Design the suction cup that holds a wafer pod's door against the door of a load port. Depths count from the port door's front plane, diameters from the cup's axis.

- Recess: 44 mm in diameter, with a flat floor 7 mm deep. Ahead of the front plane there is free space until the pod arrives.
- Pod's door: a flat face that stops in the front plane. It weighs 1.5 kg, and two cups share it.
- Pin on the axis: 9 mm in diameter at the front. A 12.98 mm cylinder passes into the floor. Ahead of that sits a hexagonal collar, 17 mm across flats, from 3 to 5.3 mm deep.
- Vacuum: 70 kPa, let in through the pin ahead of the collar. It stays on in a power cut, and no air may leak in along the pin.
- Surroundings: 15 to 30 °C, diluted alcohol, yearly renewal.
- Quantity: 600 a year.

The cup has to seal in two places: at the pod's door and round the pin.

At the front, a cone opens to a lip of 40 mm outside and 38 mm inside. At 70 kPa it holds 1,134 mm² x 0.07 MPa = 79 N. The recess leaves 2 mm round the lip, which needs that room to spread. The lip stands 1 mm proud of the front plane, so it touches the pod's door before that door stops. The wall thins from about 2 mm at the root to about 1 mm at the lip, where it must bend most easily.

At the back, a flat web 2 mm thick has a 13 mm hole for the pin. Between collar and floor there is only 1.7 mm, so the web is squeezed by 0.3 mm and closes the way along the pin. It also holds the cup without glue.

Silicone is soft enough for both seals and stands diluted alcohol. It is pressed in a two-part mould that parts behind the lip, which keeps flash off the sealing face. At 600 a year such a small mould pays.

CAD program (OpenSCAD, mm):

```openscad
// Vacuum cup.

$fn = 192;

DOOR_FLOOR = 7;
REG_PILOT = 13;
CUP_WEB = 2;
CUP_SECTION = [[REG_PILOT / 2, DOOR_FLOOR], [13, DOOR_FLOOR], [20, -0.5], [20, -1], [19, -1],
               [12, DOOR_FLOOR - CUP_WEB], [REG_PILOT / 2, DOOR_FLOOR - CUP_WEB]];

// Revolves corners [r, z] about the z axis.
module turned(profile) {
    rotate_extrude()
        polygon(profile);
}

turned(CUP_SECTION);
```
